The winding turns a 7.2 V supply into torque on a three-tooth rotor, and should give 14,000 to 18,000 rpm unloaded while taking 5 A without a break or 9 A for five minutes. The core has 11.5 mm radius and 22 mm length, with about 0.30 T in its air gap; its lined teeth are 6.1 mm wide and 23.6 mm long, the slot mouths are 3.5 mm, and the end turns have 5 mm beyond each core face. Three commutator hooks stand midway between the teeth, 7.3 mm behind the core's rear face at 4.3 mm radius, and each must join two neighbouring coils. One winding per motor makes 1,000,000 a year.

Speed fixes the number of turns. With 27 on each tooth, the constant is 2 x 27 x 0.30 T x 11.5 mm x 22 mm = 4.1 mV s/rad, and 7.2 V gives 16,800 rpm before losses. With 24 turns it would be 18,900.

The wire is 0.6 mm enamelled copper. A mean turn is about 69 mm, so a tooth has 1.87 m and 0.114 ohm. With no gap bridged, one coil in parallel with the other two gives 0.076 ohm between the brushes, and at 5 A the wire carries about 8.3 A/mm² (rms); the heat is to be tested.

The turns lie in five layers of 8, 6, 5, 5 and 3, so that the coil narrows where its neighbour comes close.

One unbroken wire winds all three teeth. It passes through a hook between coils and ends beside its start in the first hook, so there are no splices. Varnish then binds the turns.

The model, in FreeCAD:

```python
"""Coil. Z is the rotor's axis and runs rearward; Z = 0 lies 7.2 mm before the core's front face, and the first tooth points along +X."""

import FreeCAD as App
import Part
from FreeCAD import Vector
from math import cos, radians, sin, tan

TEETH, SHEETS, SHEET_T, CORE_Z = 3, 44, 0.5, 7.2  # stacked to its height, within half a sheet
CORE_END = CORE_Z + SHEETS * SHEET_T
TOOTH_W = 4.7
CAP_T = 0.8
SKIRT_T = 0.7
WIRE_D, ENAMEL, WIRE_GAP, WIRE_BEND_R = 0.6, 0.01, 0.1, 1.1  # the gap, copper to copper, is the enamel and the slack of the lay
WIRE_PITCH = WIRE_D + WIRE_GAP
LAYERS, FIRST_TURN_X = (8, 6, 5, 5, 3), 2.86  # 27 turns on each tooth
LEAN_L, LOOP_SIZE, STUB_L = 1.2, 2.4, 1  # a leaning corner; the loop round a tang; the cut ends, from the middle of their hook
TRACK_R = 4
HOOK_Z = 36.5


def turned(point, angle):
    """The point, turned about the Z axis by an angle in degrees."""
    x, y, z = point
    c, s = cos(radians(angle)), sin(radians(angle))
    return Vector(x * c - y * s, x * s + y * c, z)


def coil_runs(hook_z=HOOK_Z):
    """The straight runs on one tooth: round the tang before it, out and back along the tooth layer by layer, and into the next hook at hook_z."""
    x, y, hook_r, hook = FIRST_TURN_X, TOOTH_W / 2 + SKIRT_T, TRACK_R + WIRE_D / 2, 180 / TEETH
    at = Vector(x, y + WIRE_PITCH / 2, HOOK_Z - LOOP_SIZE)
    r, side, z = turned(at, -hook)
    loop = [((hook_r, STUB_L, HOOK_Z), (hook_r, side - LOOP_SIZE, HOOK_Z)), ((r, side - LOOP_SIZE, HOOK_Z), (r, side - LOOP_SIZE, z)), ((r, side - LOOP_SIZE, z), (r, side, z))]
    runs = [[turned(p, hook) for p in run] for run in loop]
    layers = [layer for layer, turns in enumerate(LAYERS) for _ in range(turns)]
    for turn, (layer, following) in enumerate(zip(layers, [*layers[1:], layers[-1]])):
        out, next_out, feed = (layer + 0.5) * WIRE_PITCH, (following + 0.5) * WIRE_PITCH, WIRE_PITCH * (-1) ** following
        front, rear = CORE_Z - CAP_T - out, CORE_END + CAP_T + next_out
        a, b, c = Vector(x, y + out, front), Vector(x, -y - out, front), Vector(x, -y - out, rear)
        crossing = x + feed * max(0.35, 0.62 - 0.05 * turn)  # the wire feeds along at the two rear corners, and keeps clear of both leads
        runs += [(at, a), (a, b), (b, c), (Vector(crossing, -y - out, rear), Vector(crossing, y + next_out, rear))]
        x += feed
        at = Vector(x, y + next_out, rear)
    top = Vector(c.x, c.y, hook_z)
    side = turned(top, hook).y
    mouth, end = [turned((hook_r, v, hook_z), -hook) for v in (side, -STUB_L)]
    return [*runs[:-2], (b, top), (top, mouth), (mouth, end)]


def wire_runs():
    """One unbroken wire winds all the teeth; it ends beside its start, in the first hook."""
    runs = []
    for k in range(TEETH):
        coil = coil_runs(HOOK_Z + WIRE_PITCH * (k == TEETH - 1))
        first, *rest = [[turned(p, -k * 360 / TEETH) for p in run] for run in coil]
        if runs:
            first = (runs.pop()[0], first[1])
        runs += [first, *rest]
    return runs


runs = wire_runs()
corners = [runs[0][0]]
for (a, b), (c, d) in zip(runs, runs[1:]):  # where two runs are out of line, the corner leans to feed the wire along
    if (b - c).Length < 1e-5:
        corners.append(b)
    else:
        corners += [b + (a - b).normalize() * LEAN_L, (b + c) * 0.5, c + (d - c).normalize() * LEAN_L]
corners.append(runs[-1][1])
edges, at = [], corners[0]
for a, b, c in zip(corners, corners[1:], corners[2:]):
    before, after = (b - a).normalize(), (c - b).normalize()
    half = before.getAngle(after) / 2
    setback = WIRE_BEND_R * tan(half)
    start, end = b - before * setback, b + after * setback
    middle = b + (after - before).normalize() * (WIRE_BEND_R * (1 / cos(half) - 1))
    edges += [Part.LineSegment(at, start).toShape(), Part.Arc(start, middle, end).toShape()]
    at = end
edges.append(Part.LineSegment(at, corners[-1]).toShape())
path = Part.Wire(edges)

profile = Part.Wire([Part.Circle(corners[0], corners[1] - corners[0], WIRE_D / 2 + ENAMEL).toShape()])
result = path.makePipeShell([profile], True, False)
Part.show(result)
```
